- Shuts the air behind a small loudspeaker and clamps it, inside a robot's head.
- Datum: speaker axis, with z along it; the front of the speaker lies at z -33.2 and its back towards +z.
- Speaker: 23 mm across, rim 2.6 high, 4.2 high in the middle.
- Gasket under the front: foam, 26.6 outside, 18 inside; box and speaker both seal on it.
- Lead: two 0.6 mm wires side by side, leaving towards +x (0°), level with the gasket.
- Mounting: two bosses, 3.7 mm across, tips at z -27.4, radius 16.5, at 135° and 315°, for 1.7 mm screws.
- Must not buzz at 1 W, from -20 to 60 °C.
- One per robot, 30,000 a year.

The simplest sealed box is a cup over the speaker, with its rim on the gasket that the speaker already needs. One foam ring then seals both, and two screws clamp everything.

The cup is 23.3 mm inside, with walls of about 1.4 mm. Its back lies level with the boss tips, so the ears are plain extensions of it, 5.4 mm wide. Inside it is 5.8 mm deep. That leaves 1.6 mm behind the speaker's middle and about 1.2 cm³ of air, which is small, so the bass will be thin.

Six ribs reach down to the speaker's rim and press it on the gasket, which keeps it from buzzing. A notch of 1.4 × 0.7 mm in the cup's rim passes the two wires, and the foam closes round them.

PC-ABS moulds it in a plain open-and-shut tool, since all its features lie along the axis.

The part in CadQuery (millimetres):

```python
"""Speaker box."""

from math import cos, radians, sin, tan
import cadquery as cq

DRAFT = 1
SMALL_CLEAR = 2
SPEAKER_D = 23
SPEAKER_Z = -33.2
SPEAKER_RIM_H = 2.6
BOX_T, BOX_Z, BOX_SCREW_R, BOX_SCREW_ANGLES, LEAD_NOTCH = 1.4, -27.4, 16.5, (135, 315), (1.4, 0.7)


def polar(r, angle):
    return (r * cos(radians(angle)), r * sin(radians(angle)))


def ring_of(r, angles):
    return [polar(r, a) for a in angles]


def post(d, tip, root, draft=DRAFT):
    """A drafted round post, d across at its tip."""
    radii = (d / 2, d / 2 + abs(root - tip) * tan(radians(draft)))
    r_low, r_high = radii if tip < root else radii[::-1]
    cone = cq.Solid.makeCone(r_low, r_high, abs(root - tip), cq.Vector(0, 0, min(tip, root)))
    return cq.Workplane(obj=cone)


def rib(length, thick, tip, root, draft=DRAFT):
    """A drafted rib, length by thick at its tip."""
    grow = 2 * abs(root - tip) * tan(radians(draft))
    return (
        cq.Workplane("XY", origin=(0, 0, tip))
        .rect(length, thick)
        .workplane(offset=root - tip)
        .rect(length + grow, thick + grow)
        .loft(ruled=True)
    )


def make_speaker_box():
    """Its rim and the speaker press on one gasket, which shuts the room behind the speaker and closes round the lead in its notch."""
    inside_d = SPEAKER_D + 0.3
    ears = (
        cq.Workplane("XY", origin=(0, 0, BOX_Z))
        .slot2D(2 * BOX_SCREW_R + 5.4, 5.4, BOX_SCREW_ANGLES[0])
        .extrude(BOX_T)
    )
    press_rib = rib(2.6, 1, SPEAKER_Z + SPEAKER_RIM_H, BOX_Z).val()
    ribs = (  # ribs that press the speaker on its gasket
        cq.Workplane("XY")
        .polarArray(inside_d / 2 - 0.8, 30, 360, 6)
        .eachpoint(lambda loc: press_rib.moved(loc))
    )
    notch = cq.Workplane("XY", origin=(SPEAKER_D / 2, 0, SPEAKER_Z)).box(
        4 * BOX_T, *LEAD_NOTCH, centered=(True, True, False)
    )
    screw_holes = (
        cq.Workplane("XY", origin=(0, 0, BOX_Z))
        .pushPoints(ring_of(BOX_SCREW_R, BOX_SCREW_ANGLES))
        .circle(SMALL_CLEAR / 2)
        .extrude(BOX_T)
    )
    return (
        post(inside_d + 2 * BOX_T, SPEAKER_Z, BOX_Z + BOX_T)
        .union(ears)
        .cut(post(inside_d, BOX_Z, SPEAKER_Z))
        .union(ribs)
        .cut(notch)
        .cut(screw_holes)
    )


result = make_speaker_box()
```
